Behind a cart's smoked face window sits a two-part carrier for the lit eyes. Design the right half; 50 a year.

Datum: floor under the wheel axis, centre line; x rearward, y right, z up.
- Window: 480 × 224, corner radius 68, centred at y = 0, z = 556, in a 3 mm nose panel (inner surface supplied). The carrier is bonded to both and meets its twin at y = 0.
- Eye centre (−115, 136, 560), facing forward and 12° outward.
- Diffusers, 3 thick: a ring of radii 73.6 to 82.4 and a disc of radius 10.9.
- LED board behind, radius 86: 60 LEDs at radius 78 and three in the middle; three 2.9 mm screws at radius 55. No stray light.
- Camera lens at y = 25, z = 643, looking forward: keep 58° free from x = −124.
- Drop sensor: 12 mm barrel, 16 mm body from 8 mm behind the lens; lens at (−132, 30, 478), aimed at (−950, 330, 0).

One piece has to fit a curved panel, serve optics at three different angles and block light. At fifty a year that means printing, in black ASA, lying on its flat back.

The back is square to the eye's axis, 13 mm behind the eye's centre plane, so the LED board screws on flat into three 2.4 mm pilot holes. Only a band along the window's edge, 8 mm to each side of it, rises to the panel and window for bonding. At the outer end the flat back cuts the panel's side of this band to between 1 and 5 mm; the long edges keep their 8 mm. The field inside stays flat, save near the centre line, where it is trimmed to the window's inner face.

Diffusers sink 3 mm into the front. Behind them 10 mm of channel remains, more than the LEDs' 8.2 mm pitch (2π × 78 / 60), which lets their light blend. Six 4 mm bridges hold the ring channel's core. The ring rests on a 1 mm step to each side, the disc on a 2 mm step. The bridges leave 4.2 mm of the pitch (8.2 − 4), so the board's LEDs must stand half a pitch to either side of them and be no more than 3 mm wide along the ring, which leaves 0.6 mm a side for the play of screws and print, or the board won't lie flat. The bridges fill only the channel's rearmost 3 mm: up to the diffuser they would show as six dark marks in the ring, and even a thin wall would part the light. Over a low bridge, whose near edge is 2.1 mm from the LED's middle, light reaches 7 mm along the diffuser (2.1 × 10 / 3). The bridge's middle is only 4.1 mm away, so the light of both neighbours overlaps there. The channel walls keep the light in.

A cone is cut out for the camera's view. A stepped bore with 0.2 mm of play a side aims the drop sensor without adjustment.

The part in build123d (millimetres):

```python
"""Right mask."""

import math
from functools import cache
from build123d import *

LEFT, RIGHT = -1, 1
SIDES = (LEFT, RIGHT)
NOSE_PLAN = [(0, 0), (0, 0.43), (44, 1), (14, 1), (105, 1), (280, 1)]
NOSE_DRAFT = (0, 0, -0.023, 0.034, -0.026, 0.012)  # added to these shares, it opens the nose panel's flanks by a degree for its tool
TAIL_PLAN = [(0, 0), (0, 0.45), (22, 1), (8, 1), (70, 1), (170, 1)]
BODY_ROWS = [(87, -30, 570, 120, 1.6), (93, -165, 750, 300, 2.7), (112, -136, 770, 240, 1.3), (150, -141, 795, 264, 0.9), (260, -152, 784, 261), (450, -150, 789, 261), (620, -146, 796, 265), (740, -130, 788, 252)]
WALL = 3  # formed panels
BOND = 0.1  # glue line
WINDOW_Z = 556
WINDOW_SIZE = (480, 224)
WINDOW_R = 68
WINDOW_LAND = 8
EYE_AT, EYE_TURN, EYE_R, EYE_WIDTH, PUPIL_R = (-115, 136, 560), 12, 78, 9, 11
CARRIER_T = 13
DIFFUSER_T = 3
RING_STEP, BRIDGE_H = 1, 3  # the ring diffuser rests on a step to each side; the bridges stay low, so that light blends above them
EYE_SCREW_R = 55
EYE_PILOT = (2.4, 9.5)
CAMERA_AT = (-106, 0, 643)
LENS_Y = 25
LENS_CONE = [(6, 18), (16.5, 37)]  # (radius, way ahead of the camera's middle): 58 degrees of view
FRONT_DROP = ((-132, 30, 478), (-950, 330, 0))
DROP_OUT = [(8, -26), (8, -8), (6, -8), (6, 0)]
DROP_PLAY = 0.2
UP, DOWN = (0, 0, 1), (0, 0, -1)
FRONT = (-1, 0, 0)


def aim(point, way, x_way=None):
    """The place at point whose z runs that way."""
    return Location(Plane(point, x_dir=x_way, z_dir=way))


def polar(r, count, start=0):
    return [(r * math.cos(a := math.radians(start + 360 * k / count)), r * math.sin(a)) for k in range(count)]


def bore(seat, d, depth):
    """A hole from a seat against its z, as a screw goes in."""
    return Solid.make_cylinder(d / 2, depth, Plane(seat * Rot(180, 0, 0)))


def section(outside, inside=()):
    """Half the section of a turned piece."""
    inside = inside or [(0, outside[0][1]), (0, outside[-1][1])]
    return Face(Wire.make_polygon([(r, 0, z) for r, z in [*outside, *inside[::-1]]]))


def turned(outside, inside=()):
    with BuildPart() as part:
        revolve(section(outside, inside), Axis.Z)
    return part.part


def rounded(points):
    """A face from corners (x, y) or (x, y, radius)."""
    with BuildSketch() as sketch:
        add(Face(Wire.make_polygon([p[:2] for p in points])))
        for x, y, r in (p for p in points if len(p) > 2):
            fillet(sketch.vertices().sort_by_distance((x, y, 0))[0], r)
    return sketch.sketch.face()


def bezier(points, t):
    n = len(points) - 1
    weights = [math.comb(n, k) * t ** k * (1 - t) ** (n - k) for k in range(n + 1)]
    return [sum(w * v for w, v in zip(weights, axis)) for axis in zip(*points)]


def refined(points):
    """The same curve, with two guide points more."""
    for n in (len(points), len(points) + 1):
        points = [points[0], *[bezier(points[k - 1:k + 1], 1 - k / n) for k in range(1, n)], points[-1]]
    return points


def inset(net, wall):
    """The guide points of the patch that lies one wall further in."""
    def spots(guide, du=0, dv=0):
        spread = lambda points, shift: [bezier(points, k / (len(points) - 1) + shift) for k in range(len(points))]
        return [Vector(p) for row in zip(*[spread(column, dv) for column in zip(*[spread(row, du) for row in guide])]) for p in row]

    inner, e = list(zip(*map(refined, zip(*map(refined, net))))), 1e-4
    goals = [p - (a - b).cross(c - d).normalized() * wall for p, a, b, c, d in zip(*(spots(inner, *step) for step in ((0, 0), (e, 0), (-e, 0), (0, e), (0, -e))))]
    for _ in range(40):
        misses = (goal - spot for goal, spot in zip(goals, spots(inner)))
        inner = [[tuple(Vector(p) + next(misses)) for p in row] for row in inner]
    return inner


def plan_of(nose, tail=TAIL_PLAN):
    """Gives the guide points of a row's left half: its nose, its side and its tail."""
    def plan(z, front, rear, half, stretch=1):
        ahead = [(front + d, -share * half, z) for d, share in nose]
        behind = [(rear - d * stretch, -share * half, z) for d, share in tail[::-1]]
        return ahead, [ahead[-1], behind[0]], behind
    return plan


def hull(rows, plan, wall, ends):
    """A smooth body through guide rows, or with a wall the room inside it; ends lifts the room's floor and ceiling."""
    nets = [[plan(*row)[k] for row in rows] for k in range(3)]
    if wall:
        nets = [inset(net, wall) for net in nets]
        for k, lift in zip((0, -1), ends):
            for net in nets:
                net[k] = [(x, y, rows[k][0] + lift) for x, y, _ in net[k]]
    for row in zip(*nets):
        row[0][0], row[2][-1] = (row[0][0][0], 0, row[0][0][2]), (row[2][-1][0], 0, row[2][-1][2])
        row[1][:] = row[0][-1], row[2][0]
    nets = [[[(x, side * y, z) for x, y, z in row] for row in net] for net in nets for side in SIDES]
    caps = [Face(Wire([Edge.make_bezier(*net[k]) for net in nets])) for k in (0, -1)]
    return Solid(Shell([Face.make_bezier_surface(net) for net in nets] + caps))


@cache
def nose_skin(wall=0):
    return hull(BODY_ROWS, plan_of([(depth, share + more) for (depth, share), more in zip(NOSE_PLAN, NOSE_DRAFT)]), wall, (wall, 0))


def other_hand(piece):
    with BuildPart() as part:
        add(piece.mirror(Plane.XZ))
    return part.part


def window_outline(grow=0):
    return rounded([(i * (WINDOW_SIZE[0] / 2 + grow), WINDOW_Z + j * (WINDOW_SIZE[1] / 2 + grow), WINDOW_R + grow) for i, j in ((-1, -1), (1, -1), (1, 1), (-1, 1))])


def eye(side):
    turn = math.radians(EYE_TURN)
    return aim((EYE_AT[0], side * EYE_AT[1], EYE_AT[2]), (-math.cos(turn), side * math.sin(turn), 0), UP)


def drop_place(beam, side):
    """A drop sensor's lens, with z along its beam."""
    lens, spot = (Vector(x, side * y, z) for x, y, z in beam)
    return aim(lens, spot - lens)


def drop_seat(beam, side):
    """The stepped bore that a drop sensor stands in."""
    (body, back), (_, step), (barrel, _), _ = DROP_OUT
    return drop_place(beam, side) * turned([(body + DROP_PLAY, back - 30), (body + DROP_PLAY, step), (barrel + DROP_PLAY, step), (barrel + DROP_PLAY, 30)])


@cache
def make_left_mask():
    """Half of the black carrier behind the window, in its eye's coordinates; it is the light baffle too."""
    own, lens_cone = eye(LEFT).inverse(), turned(LENS_CONE)
    behind_window = lambda grow: own * Solid.extrude(Plane.YZ * window_outline(grow), Vector(FRONT) * 200)
    with BuildPart() as part:
        add(behind_window(WINDOW_LAND))
        split(bisect_by=Plane(own * Plane.XZ.offset(BOND).location), keep=Keep.TOP)
        split(bisect_by=Plane.XY.offset(-CARRIER_T), keep=Keep.TOP)
        add(own * nose_skin(WALL + BOND), mode=Mode.INTERSECT)
        add(behind_window(-WINDOW_LAND).split(Plane.XY, Keep.TOP), mode=Mode.SUBTRACT)
        with BuildSketch(Plane.XY.offset(1)):
            add(annulus(EYE_R - EYE_WIDTH / 2, EYE_R + EYE_WIDTH / 2))
            Circle(PUPIL_R)
        extrude(amount=-1 - DIFFUSER_T, mode=Mode.SUBTRACT)
        channel = annulus(EYE_R - EYE_WIDTH / 2 + RING_STEP, EYE_R + EYE_WIDTH / 2 - RING_STEP)
        with BuildSketch():
            add(channel)
            with PolarLocations(EYE_R, 6):
                Rectangle(2 * EYE_WIDTH, 4, mode=Mode.SUBTRACT)
            Circle(PUPIL_R - 2)
        extrude(amount=-CARRIER_T, mode=Mode.SUBTRACT)
        extrude(channel, amount=CARRIER_T - BRIDGE_H, dir=DOWN, mode=Mode.SUBTRACT)  # clears the room above the bridges
        add([bore(aim((x, y, -CARRIER_T), DOWN), *EYE_PILOT) for x, y in polar(EYE_SCREW_R, 3)], mode=Mode.SUBTRACT)
        add(own * aim((CAMERA_AT[0], -LENS_Y, CAMERA_AT[2]), FRONT) * lens_cone, mode=Mode.SUBTRACT)
        add(own * drop_seat(FRONT_DROP, LEFT), mode=Mode.SUBTRACT)
    return part.part


@cache
def make_right_mask():
    return other_hand(make_left_mask())


def annulus(r0, r1):
    with BuildSketch() as sketch:
        Circle(r1)
        if r0:
            Circle(r0, mode=Mode.SUBTRACT)
    return sketch.sketch.face()


result = make_right_mask()
```
